Ears for a small wooden pig that stands beside children's beds and gets handled.

Datum: the ear's spot on the head, which is close to a ball of 17.4 mm radius there. The spot lies 71° outward from straight ahead and 55° up.

- The ear is glued to the bare wood at the spot.
- A moving wing's front edge passes 9 mm behind the spot, and the ear must stay clear of it.
- It must give when a finger catches it, and must not snap or splinter.
- It should stand out dark against pale beech.
- The same piece should serve on both sides.
- 600 a year.

A wooden ear this small would have short grain and snap, so I use dark leather, 1.2 mm thick. It bends under a finger and can be pressed onto the head. Across a half width of 4.75 mm the ball falls away by only 0.66 mm, which the leather follows without being shaped first.

The ear is 9.5 mm wide and 9 mm long. It reaches 3 mm forward of the spot and 6 mm behind it, which leaves 3 mm to the wing. The rear corners are rounded to 4 mm. The front corners are nearly square, at 0.5 mm, and give the flap its edge.

The outline is symmetrical, so one shape serves both sides. It is laser-cut flat from sheet, with no tool to pay for.

The part in CadQuery (millimetres):

```python
"""Ear."""

import cadquery as cq

EAR_W, EAR_L, EAR_R, EAR_TIP_R, EAR_T = 9.5, 9, 4, 0.5, 1.2
EAR_FORWARD = 3


ear = (
    cq.Workplane("XY")
    .center(0, EAR_L / 2 - EAR_FORWARD)
    .rect(EAR_W, EAR_L)
    .extrude(EAR_T)
    .edges("|Z and >Y")
    .fillet(EAR_R)
    .edges("|Z and <Y")
    .fillet(EAR_TIP_R)
)

result = ear
```
